This is the lower housing of a bench dispenser of at most 8 kg, on which someone may also lean with 70 N. x runs right from the middle, y back from the cover's front face, z up from the bench.

- Feet: 5 mm high, at x ±135, y -51 and 170.
- Deck: 309 mm wide, y -125 to 1.5, underside at z 57.5 as far in as x ±141.4, where its spill tray bends down; M3 screws at (±147.5, -66).
- Inner walls: M3 screws through the floor at (±135, 12.5) and (-52, 112), and through both sides at y 22, z 84.
- Cover: seam at z 93; rear hinge screws M3 at x ±81 and ±99, z 82.
- 50 W supply: M3 at x -136 and -74, y 33 and 107. It needs air.
- Board: M3 at x -5 and 135, y 102.1 and 188.1.
- Rear: inlet 27.5 x 32 mm at x -115, z 50; 25-pin socket at x 65, z 20.9.
- Left: switch 24 x 22 mm at y 155, z 78.
- Earth: M4 stud clinched into the floor at (-70, 170), for the mains inlet's earth wire.
- Liquid under the deck must drain before y 3.5.
- 500 a year.

The base carries everything else, lets the supply's heat out and keeps stray liquid from the mains. It is laser-cut and bent from 1.5 mm DC01 steel and powder coated, so 500 a year need no tool of their own.

Behind the inner wall the sides rise to the cover's seam. In front they stop under the deck and turn inward as 12.5 mm ledges, which carry it along both sides and take its screws. The ledges end at x ±142, 0.6 mm clear of the bend of the deck's tray. At 14 mm they would reach in to x ±140.5, where the bend is already 0.24 mm too low, so the deck couldn't lie flat on them.

An M3 thread cut in 1.5 mm sheet has only three turns. The deck, hinge and board screws therefore get 4.2 mm holes for clinched nuts and standoffs.

Eight slots of 5 x 50 mm in each side, from y 22.5 to 127.6, let air through past the supply. Two 6 mm holes in the floor at y -6 let liquid out 6.5 mm before the wall.

The lower corners, where bends meet, are cut away so that the sheet can fold without tearing. The nose slopes at 30°.

The model, in build123d:

```python
"""Base."""

import math
from build123d import *

SHEET = 1.5
HALF, BACK, FRONT = 154.5, 195, -125
FLOOR_Z, LIP_Z, DECK_Z, SEAM_Z = 5, 42, 59, 93
NOSE_ANGLE, LEDGE = 30, 12.5  # the ledges end clear of the bend of the deck's tray
WALL_Y = 3.5  # bulkhead's face
VENTS = [(25 + 14.3 * k, 41) for k in range(8)]
WEEP_HOLES = [(x, -6) for x in (-140, 140)]
SIDE_SCREW_Y, SIDE_SCREW_Z = 22, (84, 101)
FLOOR_SCREWS = [(-135, 12.5), (135, 12.5), (-52, 112)]
HINGE_X = (-90, 90)
HINGE_HOLES = (-9, 9)
HINGE_LOW = 11
CLINCH_D = 4.2  # seat of an M3 clinch nut or standoff
FLOOR_TOP = FLOOR_Z + SHEET
ROCKER_L = 26
MAINS_ROCKER_W = 24
MID_Y = -66
BLOCK_SCREW_X = 147.5
MAINS_SWITCH_AT = (155, 78)
INLET_AT, INLET_CUT = (-115, 50), (27.5, 32)  # IEC 60320 C14
SUPPLY_AT, SUPPLY_HOLES = (-105, 70), (74, 62)
EARTH_AT = (-70, 170)
BOARD_T, STANDOFF = 1.6, 8
MAIN_SIZE, MAIN_HOLES = (150, 96), (140, 86)
MAIN_AT = (65, BACK - SHEET - 0.4 - MAIN_SIZE[1] / 2)  # the serial socket's flange lies on the rear wall
DSUB_PITCH = 47.1
MAIN_Z = FLOOR_Z + STANDOFF
BELOW = (Align.CENTER, Align.CENTER, Align.MAX)
CUT = Mode.SUBTRACT


def grid(length, width, x=0, y=0):
    return [(x + i * length / 2, y + j * width / 2) for i in (-1, 1) for j in (-1, 1)]


def rect(x, y, radius=0, mode=Mode.ADD):
    """A rectangle from x[0] to x[1] and from y[0] to y[1]."""
    with Locations((sum(x) / 2, sum(y) / 2)):
        size = abs(x[1] - x[0]), abs(y[1] - y[0])
        RectangleRounded(*size, radius, mode=mode) if radius else Rectangle(*size, mode=mode)


def holes(places, d, depth):
    with Locations(*places):
        Cylinder(d / 2, depth, align=BELOW, mode=CUT)


def bent(corners, t):
    """The section of a sheet, t thick and bent to an inside radius of t; its outer corners run anticlockwise."""
    with BuildSketch(mode=Mode.PRIVATE) as section:
        with BuildLine():
            Polyline(*corners)
            offset(amount=t, side=Side.LEFT, kind=Kind.INTERSECTION)
        make_face()
        for corner in corners[1:-1]:
            outer, inner = section.vertices().sort_by_distance(corner)[:2]
            fillet(outer, 2 * t)
            fillet(section.vertices().sort_by_distance(inner)[0], t)
    return section.sketch


nose_end, bend, inner = FRONT + SHEET + 0.2, 2 * SHEET, HALF - SHEET - 0.4
run = 1 / math.tan(math.radians(NOSE_ANGLE))
nose_y, ledge_z = nose_end + (LIP_Z - FLOOR_Z) * run, DECK_Z - SHEET
with BuildPart() as base:
    with BuildSketch(Plane.YZ):  # nose, floor and rear wall
        add(bent([(nose_end, LIP_Z), (nose_y, FLOOR_Z), (BACK, FLOOR_Z), (BACK, SEAM_Z)], SHEET))
    extrude(amount=inner, both=True)
    with BuildSketch(Plane.YZ.offset(HALF - bend)):  # corner reliefs
        rect((nose_y, BACK), (FLOOR_Z, FLOOR_Z + bend + 1.5))
        with Locations((nose_y, FLOOR_Z + SHEET / 2)):
            Circle(7)
    reliefs = extrude(amount=bend, mode=CUT)
    mirror(reliefs, Plane.YZ, mode=CUT)
    with BuildSketch(Plane.XZ.offset(-nose_y - 2.5)):
        add(bent([(0, FLOOR_Z), (HALF, FLOOR_Z), (HALF, FLOOR_Z + 2 * bend)], SHEET))
    side = [extrude(amount=nose_y + 2.5 - (BACK - bend - 1.5))]
    with BuildSketch(Plane.YZ.offset(HALF)):
        Polygon((nose_y - bend * run, FLOOR_Z + bend), (BACK, FLOOR_Z + bend), (BACK, SEAM_Z), (WALL_Y, SEAM_Z),
                (WALL_Y, ledge_z - bend), (nose_end, ledge_z - bend), (nose_end, LIP_Z), align=None)
    side.append(extrude(amount=-SHEET))
    with BuildSketch(Plane.XZ.offset(-WALL_Y + 2)):  # ledge under the deck
        add(bent([(HALF, ledge_z - 2 * bend), (HALF, ledge_z), (HALF - LEDGE, ledge_z)], SHEET))
    side.append(extrude(amount=WALL_Y - 2 - nose_end - 2))
    mirror(side, Plane.YZ)
    with BuildSketch(Plane.YZ):
        with Locations(*VENTS):
            SlotOverall(50, 5, rotation=90)
        with Locations((SIDE_SCREW_Y, SIDE_SCREW_Z[0])):
            Circle(1.7)
    extrude(amount=HALF, both=True, mode=CUT)
    with BuildSketch(Plane.YZ.offset(-HALF)):
        with Locations(MAINS_SWITCH_AT):
            Rectangle(ROCKER_L - 2, MAINS_ROCKER_W - 2)
    extrude(amount=SHEET, mode=CUT)
    with BuildSketch(Plane.XZ.offset(-BACK)):  # rear wall
        with Locations(INLET_AT):
            RectangleRounded(*INLET_CUT, 1.5)
        with Locations((MAIN_AT[0], MAIN_Z + BOARD_T + 6.3)):
            RectangleRounded(41, 11, 2)  # D-sub 25
            with GridLocations(DSUB_PITCH, 1, 2, 1):
                Circle(1.55)
        with Locations(*[(x + dx, SEAM_Z - HINGE_LOW) for x in HINGE_X for dx in HINGE_HOLES]):
            Circle(CLINCH_D / 2)
    extrude(amount=SHEET, mode=CUT)
    holes([(x, y, FLOOR_TOP) for x, y in FLOOR_SCREWS + grid(*SUPPLY_HOLES[::-1], *SUPPLY_AT)], 3.4, SHEET)
    holes([(x, y, FLOOR_TOP) for x, y in grid(*MAIN_HOLES, *MAIN_AT)], CLINCH_D, SHEET)
    holes([(*EARTH_AT, FLOOR_TOP)], 4, SHEET)
    holes([(x, y, FLOOR_TOP) for x, y in WEEP_HOLES], 6, SHEET)
    holes([(s * BLOCK_SCREW_X, MID_Y, ledge_z) for s in (-1, 1)], CLINCH_D, SHEET)

result = base.part
```
